Six cantilevered roller shafts and their gears need support behind a food machine's steel wall. Datum: x from the middle, z from the lowest shafts.

- Shafts: (±27.5, 0), (±30.5, 50), (±43, 96.7). Each has a 12 × 28 × 8 bearing, flush at the rear, and a 12 × 22 × 5 lip seal in front.
- Bearing load: 1,350 N.
- Idler studs, 8 mm: (±15, 75.7).
- Wall: M4 at (±69, −30) and (±69, 79); 4 mm dowels at (±72, 39).
- M6 guide bolts from the front: (−68, 14), (68, 0), (±68, 111).
- Rear spacers with 8 mm spigots, 3.5 long, and M4 threads: (±62, −39), (71, 64), (−12, 110).
- A grease tray meets the lower edge at z −48, with M4 at x ±35; its sides stand at x ±86.5.
- Keep it light; 1,200 a year.

What matters is where eight axes lie relative to each other, since gears mesh between them. One milled plate, with all its seats cut in a single set-up, holds that better than separate housings. 6061-T6 keeps it light; at 1,350 N a bearing presses its seat with only 1,350 / (28 × 8) = 6.0 MPa.

Thickness follows the stack on each shaft: 8 mm for the bearing and 7 mm for the seal, 15 in all. The 28 mm seat steps down to a 22 mm bore, which gives the bearing a shoulder and the seal its seat.

The outline is 160 × 167 mm, within the tray's sides. Between neighbouring bearing seats at least 20 mm of metal remains, and 12 mm between a seat and a stud. Screws to the spacers sit in 8 mm counterbores, 5 deep, so the front lies flat on the wall. Seats and seal bores have 0.4 mm lead-ins for pressing.

The model, in OpenSCAD:

```openscad
/*
Front bearing plate.

x runs from the middle, as in the brief, but z runs from the bench: the lowest shafts lie at z = 176.
The plate's front lies on the wall at y = 134, and its rear at y = 149.
*/

$fn = 96;
eps = 0.01;

SIDES = [-1, 1];

THICK = 3;
WALL_Y = 131;
WALL_BACK = WALL_Y + THICK;
BEARING = [12, 28, 8, 17.1];  // 6001
IDLER_BEARING = [8, 22, 7, 12.5];  // 608
SEAT_D = BEARING[1] - 0.01;
ROLLER_SEAL = [12, 22];
LEAD_IN = 0.4;
MODULE = 1;
Z_FORM = 55;
Z_LOWER = 30;
Z_IDLER = 30;
Z_UPPER = 40;
FORM = [MODULE * Z_FORM / 2, 176];
LOWER = [30.5, 226];
IDLER_X = MODULE * Z_IDLER / 2;
UPPER_X = 43;
IDLER = [IDLER_X, LOWER[1] + sqrt(pow(MODULE * (Z_LOWER + Z_IDLER) / 2, 2) - pow(LOWER[0] - IDLER_X, 2))];
UPPER = [UPPER_X, IDLER[1] + sqrt(pow(MODULE * (Z_UPPER + Z_IDLER) / 2, 2) - pow(UPPER_X - IDLER_X, 2))];
SHAFTS = [for (p = [FORM, LOWER, UPPER], s = SIDES) [s * p[0], p[1]]];
IDLERS = [for (s = SIDES) [s * IDLER[0], IDLER[1]]];
FRONT_PLATE_T = 15;
BOX_Y = WALL_BACK + FRONT_PLATE_T;
BOX_LOW = 128;
BOX_TOP = 295;
HALF_WIDTH = 80;
CORNER_R = 8;
SPACERS = [[-62, 137], [62, 137], [71, 240], [-12, 286]];
SPIGOT = [8, 4];
SPACER_HEAD = [8, 5];  // diameter, depth
GUIDE_BOLTS = [[-68, FORM[1] + 14], [68, FORM[1]], [-68, 287], [68, 287]];  // the first stands higher, so that the roller plates, which these bolts hold in front of the wall, can't go on inside out
GUIDE_BOLT_D = 6;
BOX_SCREWS = [for (z = [146, 255], s = SIDES) [s * 69, z]];
BOX_DOWELS = [for (s = SIDES) [s * 72, 215]];
PIN_SEAT = 3.98;

M4 = 4;
M4_PITCH = 0.7;
M4_CLEAR = 4.5;
SHROUD_X = 35;
SHROUD_THREAD = 9;


// Round holes along y, from y0 to y1, at centres (x, z).
module rounds(centres, d, y0 = WALL_BACK - eps, y1 = BOX_Y + eps) {
    for (c = centres)
        translate([c[0], y0, c[1]])
            rotate([-90, 0, 0])
                cylinder(d = d, h = y1 - y0);
}

// Bearing seat at the rear and seal bore at the front, with chamfered mouths.
module shaft_bore() {
    seat = SEAT_D / 2;
    seal = ROLLER_SEAL[1] / 2;
    step = FRONT_PLATE_T - BEARING[2];
    rotate([-90, 0, 0])
        rotate_extrude()
            polygon([
                [0, -eps],
                [seal + LEAD_IN + eps, -eps],
                [seal, LEAD_IN],
                [seal, step],
                [seat, step],
                [seat, FRONT_PLATE_T - LEAD_IN],
                [seat + LEAD_IN + eps, FRONT_PLATE_T + eps],
                [0, FRONT_PLATE_T + eps]
            ]);
}

// Blind tapped hole upwards from the origin, with its tap drill.
module blind_tap(d, length, pitch) {
    translate([0, 0, -eps]) {
        cylinder(d = d, h = length + eps);
        cylinder(d = d - pitch, h = length + 3 * pitch + eps);
    }
}

module blank() {
    translate([0, BOX_Y, 0])
        rotate([90, 0, 0])
            linear_extrude(FRONT_PLATE_T)
                offset(r = CORNER_R)
                    offset(delta = -CORNER_R)
                        translate([-HALF_WIDTH, BOX_LOW])
                            square([2 * HALF_WIDTH, BOX_TOP - BOX_LOW]);
}

difference() {
    blank();

    for (p = SHAFTS)
        translate([p[0], WALL_BACK, p[1]])
            shaft_bore();
    rounds(IDLERS, IDLER_BEARING[0]);
    rounds(BOX_DOWELS, PIN_SEAT);

    // spacers
    rounds(SPACERS, SPIGOT[0], y0 = BOX_Y - SPIGOT[1]);
    rounds(SPACERS, SPACER_HEAD[0], y1 = WALL_BACK + SPACER_HEAD[1]);
    rounds(SPACERS, M4_CLEAR);

    // tapped holes
    rounds(GUIDE_BOLTS, GUIDE_BOLT_D);
    rounds(BOX_SCREWS, M4);
    for (s = SIDES)
        translate([s * SHROUD_X, BOX_Y - FRONT_PLATE_T / 2, BOX_LOW])
            blind_tap(M4, SHROUD_THREAD, M4_PITCH);
}
```
